The belt of a pallet conveyor curve returns under the deck and turns the corner round a level pulley. This bracket holds the upper end of that pulley's screw.

- It mounts on the side of a 45 mm square slotted member, with M8 screws in a 10 mm T-slot 22.5 mm above the member's underside. Slot nuts are 20 mm long.
- Pulley screw: M8, vertical, 23.6 mm out from the member's side. A 20 mm bush presses up from below, its end level with the member's underside. A lock nut, 13 mm across flats, goes on top.
- Room along the member: 51 mm from the screw toward the nearest corner connector.
- Load: 290 N from the belt, level and at 45° toward the member, 11 mm below its underside. A tray also steadies the screw's lower end; don't count on it.
- 600 a year.

One face bolts to the member and the other clamps the bush, so an L bent from one strip does it. I take 4 mm S235, laser-cut, bent once and zinc-plated.

The foot lies level with the member's underside, where the bush ends. It reaches out 40 mm, which leaves 16 mm beyond the pulley's screw. The nut sits on flat metal, clear of the 4 mm inside bend.

The back is 35 mm high and has two screws, 44 mm apart. With one, a sideways pull along the member could swing the bracket. The 70 mm width covers both and stays inside the room given.

If the bracket holds the screw alone, the moment at mid-foot is 290 × 13 = 3,770 Nmm. Across the hole, (70 − 9) × 4²/6 = 163 mm³, so the stress is 23 MPa.

The part in CadQuery (millimetres):

```python
"""Return carrier.

The origin is on the member's lower edge, in line with the pulley's screw; x points out from the member, y up and z along it.
"""

from math import cos, radians
import cadquery as cq

SHAFT_Z = 70
CLEAR = {3: 3.4, 4: 4.5, 5: 5.5, 6: 6.6, 8: 9}  # clearance holes, ISO 273 medium
BEAM_W = 45
SLOT_LEVELS = (22.5, 67.5)
CROSS_X = 72
BRACKET_T = 4  # also the inside radius of the bends
BELT_D = 9.6
BELT_Z = 119  # height of the belt's centre line where it carries the pallets
PULLEY_PITCH_R = BELT_Z - SHAFT_Z
ARC_R, ARC_COUNT = 142, 4
ARC_STEP = 90 / ARC_COUNT
ARC_ROLLER_ROOT = 46
ARC_PITCH_R = (ARC_ROLLER_ROOT + BELT_D) / 2
BELT_LANE = ARC_R * cos(radians(ARC_STEP / 2)) + ARC_PITCH_R
RETURN_AT = BELT_LANE - PULLEY_PITCH_R
CARRIER_W, CARRIER_FOOT, CARRIER_BACK, CARRIER_PITCH = 70, 40, 35, 44
CARRIER_HOLE = RETURN_AT - CROSS_X - BEAM_W / 2


def bent_section(along_x, along_y, t):
    """A sheet bent at a radius of its thickness, with the outer corner at the origin."""
    return (
        cq.Workplane("XY")
        .moveTo(2 * t, 0)
        .lineTo(along_x, 0)
        .lineTo(along_x, t)
        .lineTo(2 * t, t)
        .tangentArcPoint((t, 2 * t), relative=False)
        .lineTo(t, along_y)
        .lineTo(0, along_y)
        .lineTo(0, 2 * t)
        .tangentArcPoint((2 * t, 0), relative=False)
        .close()
    )


carrier = (
    bent_section(CARRIER_FOOT, CARRIER_BACK, BRACKET_T)
    .extrude(CARRIER_W / 2, both=True)
    .copyWorkplane(cq.Workplane("XZ"))
    .pushPoints([(CARRIER_HOLE, 0)])
    .circle(CLEAR[8] / 2)
    .cutBlind(-BRACKET_T)
    .copyWorkplane(cq.Workplane("YZ"))
    .pushPoints([(SLOT_LEVELS[0], side * CARRIER_PITCH / 2) for side in (1, -1)])
    .circle(CLEAR[8] / 2)
    .cutBlind(BRACKET_T)
)

result = carrier
```
